One of two parallel plates that form a robot's forearm. Datum: elbow axis, with the wrist axis 550 mm away.

- Elbow: a 20 mm journal passes through. The shaft's 54 mm flange lies against the inner face and must turn with the plate without play. It brings in up to 200 N m, reversing.
- Wrist: a 6004 bearing (42 x 12 mm) goes in from the inner face and must not come out at the outer one.
- A cross brace meets the inner face, with M6 threads on the middle line 90, 215 and 340 mm from the elbow.
- Another arm plate swings past, 16 mm outside the inner face.
- A link in the same plane comes within 63 mm of the middle line.
- The plate moves all day, so its mass counts.
- 30 a year.

Moving mass points to aluminium, and 30 a year to milling from plate. I take 6061-T6, 15 mm thick, which leaves 1 mm to the passing arm plate. The outline is a straight bar 54 mm wide with round ends.

Torque enters through four 6 mm dowels at 21.5 mm radius, reamed together with the flange so that there is no play. Each carries 200 / (4 x 0.0215) = 2.3 kN. They lie 30° off the middle line, where bending stress is low. The section through two dowel holes still has 6.4 cm³, so 200 N m gives 31 MPa.

The wrist seat is 12 mm deep and leaves a 3 mm lip outside, which stops the bearing; 6 mm of metal remains round it. Counterbores sink the three M6 heads, because nothing may stand out towards the passing plate. Outer edges have a 1.5 mm chamfer, and the plate is anodised for wiping down.

The part in FreeCAD (millimetres):

```python
"""Right forearm plate."""

import math

import FreeCAD as App
import Part
from FreeCAD import Vector

CLEAR = {3: 3.4, 4: 4.5, 5: 5.5, 6: 6.6, 8: 9, 10: 11, 12: 13.5}
COUNTERBORE = {6: (11, 6.5), 8: (14, 8.5), 10: (18, 11)}
LEAD = 0.5  # lead-in chamfer of seats and spigots
TIGHT, DOWEL_TIGHT = 0.012, 0.02  # interference of a bearing's ring (k5, J7), and what a dowel's hole is reamed under size
BEARINGS = {"6002": (15, 32, 9, 20.4), "6004": (20, 42, 12, 27), "6203": (17, 40, 12, 24.4), "3004": (20, 42, 16, 27)}  # ISO 15: bore, outside, width, inner ring
FORE = 550
FORE_T = 15
FORE_R = 27
DOWEL = 6
FORE_EDGE = 1.5
ELBOW_DOWEL_R = 21.5
ELBOW_DOWEL_ANGLE = 30
FORE_BRACE_SCREWS = (90, 215, 340)
UP = Vector(0, 0, 1)
DOWN = Vector(0, 0, -1)


def polar(length, angle):
    return (length * math.cos(math.radians(angle)), length * math.sin(math.radians(angle)))


def both(values):
    return sorted(s * v for v in values for s in (-1, 1))


def hole(point, way, d, depth, lead=0):
    """A cutter that enters the part at point and runs along way."""
    cutter = Part.makeCylinder(d / 2, depth, point, way)
    if lead:
        cutter = cutter.fuse(Part.makeCone(d / 2 + lead, d / 2, lead, point, way))
    return cutter


def counterbored(point, way, m, depth):
    d, head_depth = COUNTERBORE[m]
    return hole(point, way, CLEAR[m], depth).fuse(hole(point, way, d, head_depth))


ELBOW_DOWELS = [polar(ELBOW_DOWEL_R, end + angle) for end in (0, 180) for angle in both([ELBOW_DOWEL_ANGLE])]

journal, outside, width, _ = BEARINGS["6004"]

profile = Part.Wire([
    Part.LineSegment(Vector(0, -FORE_R, 0), Vector(FORE, -FORE_R, 0)).toShape(),
    Part.Arc(Vector(FORE, -FORE_R, 0), Vector(FORE + FORE_R, 0, 0), Vector(FORE, FORE_R, 0)).toShape(),
    Part.LineSegment(Vector(FORE, FORE_R, 0), Vector(0, FORE_R, 0)).toShape(),
    Part.Arc(Vector(0, FORE_R, 0), Vector(-FORE_R, 0, 0), Vector(0, -FORE_R, 0)).toShape(),
])
plate = Part.Face(profile).extrude(Vector(0, 0, FORE_T))
rims = [e for e in plate.Edges if abs(e.CenterOfMass.z - FORE_T / 2) > FORE_T / 2 - 0.01]
plate = plate.makeChamfer(FORE_EDGE, rims)

cutters = [hole(Vector(0, 0, FORE_T), DOWN, journal, FORE_T, LEAD)]
cutters += [hole(Vector(x, y, FORE_T), DOWN, DOWEL - DOWEL_TIGHT, FORE_T) for x, y in ELBOW_DOWELS]
cutters.append(hole(Vector(FORE, 0, FORE_T), DOWN, outside - TIGHT, width, LEAD))
cutters.append(hole(Vector(FORE, 0, FORE_T), DOWN, outside - 6, FORE_T))
cutters += [counterbored(Vector(s, 0, 0), UP, 6, FORE_T) for s in FORE_BRACE_SCREWS]
for cutter in cutters:
    plate = plate.cut(cutter)

result = plate.removeSplitter()
Part.show(result)
```
